- Keeps the outer rings of two back-to-back angular contact bearings apart on the spin axis of a rate table.
- Bearings: 100 × 140 × 20 mm, matched for light preload when their faces meet. Each outer ring offers a face from 127 to 140 mm diameter.
- The facing ends of the bearings stand 77 mm apart. An inner spacer, 110 mm outside, turns within.
- The housing sleeve has a 140 mm bore.
- A cap with six M5 screws clamps the stack, at up to about 5 kN a screw.
- Greased and sealed, 10 to 35 °C.
- Yearly need: 30.

The bearings keep their matched preload only if inner and outer spacers are equally long. This one is therefore turned from C45 and ground on both ends in one setting with its inner partner, to 77 mm.

The outside is 139.95 mm, so it slides into the 140 mm bore without locating anything. The 130 mm bore leaves a 5 mm wall that bears on the outer rings and stays 10 mm clear of the turning inner spacer.

Full clamping puts 30 kN on the 1,690 mm² of the chamfered ends, or 18 MPa, so the steel needs no hardening. Chamfers of 0.5 mm keep burrs off the ground faces.

CAD program (build123d, mm):

```python
"""Spin outer spacer."""

from typing import NamedTuple
from build123d import *

BEARING_OD = 140
BEARING_B = 20
LAP_T = 3.5  # a shim under each trunnion and the spin sleeve; it is lapped to the wedge that brings the trunnions in line, and the spin axis square to them
SLEEVE_FLANGE_T = 14
SEAL_T = 10
OUTER_SPACER_BORE = 130
CAP_SPIGOT = 4
NUT_B = 28
MAGNET_OVER = 2
STATOR_RING_L = 11
PLATE_SPIGOT = 3
STATOR_PLAY, ROTOR_PLAY = 1, 0.5  # they take up the scatter in a motor's length, so that the plate seats on the casting alone, and the encoder hub on the rotor's hub
STATOR_DEEP = PLATE_SPIGOT + STATOR_PLAY + STATOR_RING_L  # from the tail face to the stack
HUB_FLANGE_T = 5
HUB_WEB = 18
SEAT_FIT = 0.09


class Station(NamedTuple):
    """The lengths of one bearing station, from its spacer, its motor's stack and the tail face that its plate is bolted to; its sleeve's clearance, and the shim under the sleeve's flange."""
    spacer: float
    stack: float
    tail: float
    fit: float
    shim: float = 0
    bearings = property(lambda s: SEAL_T + 2 * BEARING_B + s.spacer)  # where the second bearing ends
    sleeve = property(lambda s: s.bearings + CAP_SPIGOT)
    floor = property(lambda s: s.sleeve - SLEEVE_FLANGE_T)  # the face that the sleeve is bolted to
    flange = property(lambda s: s.floor + s.shim)
    thread = property(lambda s: s.bearings + NUT_B + 0.5)  # where the locknut's thread ends
    stator = property(lambda s: s.tail - STATOR_DEEP - s.stack)
    rotor = property(lambda s: s.stator - MAGNET_OVER - ROTOR_PLAY)
    hub = property(lambda s: s.rotor - HUB_FLANGE_T)
    clamp = property(lambda s: s.stator + s.stack + MAGNET_OVER)  # where the rotor's hub ends
    shaft = property(lambda s: s.clamp - HUB_WEB)


SPIN_END = Station(77, 25, 201, SEAT_FIT, LAP_T)
DOWN = (Align.CENTER, Align.CENTER, Align.MAX)


def drill(*groups):
    """Cuts groups of holes into the part that is being built."""
    for holes in groups:
        steps = [(holes.d, holes.depth), holes.sink] + ([(holes.core, holes.drilled)] if holes.kind == "tap" and holes.drilled > holes.depth else [])
        with Locations(*[Plane(p, z_dir=-Vector(holes.way)) for p in holes.at]):
            for d, depth in steps:
                if d:
                    Cylinder(d / 2, depth, align=DOWN, mode=Mode.SUBTRACT)
            if holes.edge:
                Cone(holes.mouth / 2 - holes.edge, holes.mouth / 2 + holes.edge, 2 * holes.edge, align=DOWN, mode=Mode.SUBTRACT)


def broken(corners):
    """The points of a half section from (r, z) or (r, z, chamfer) corners."""
    points = []
    for before, corner, after in zip(corners[-1:] + corners, corners, corners[1:] + corners[:1]):
        here = Vector(*corner[:2])
        ends = [here + (Vector(*other[:2]) - here).normalized() * corner[2] for other in (before, after)] if corner[2:] else [here]
        points += [(p.X, p.Y) for p in ends]
    return points


def half_section(corners):
    with BuildSketch(Plane.XZ) as section:
        Polygon(*broken(corners), align=None)
    return section.sketch


def ring_section(bore, d, low, high, edge=0.5):
    return [(bore / 2, low, edge), (d / 2, low, edge), (d / 2, high, edge), (bore / 2, high, edge)]


def turned(corners, *holes):
    """A piece that is revolved from its half section, and drilled."""
    with BuildPart() as piece:
        revolve(half_section(corners), Axis.Z)
        drill(*holes)
    return piece.part


OUTER_SPACER_SECTION = ring_section(OUTER_SPACER_BORE, BEARING_OD - 0.05, 0, SPIN_END.spacer)

result = turned(OUTER_SPACER_SECTION)
```
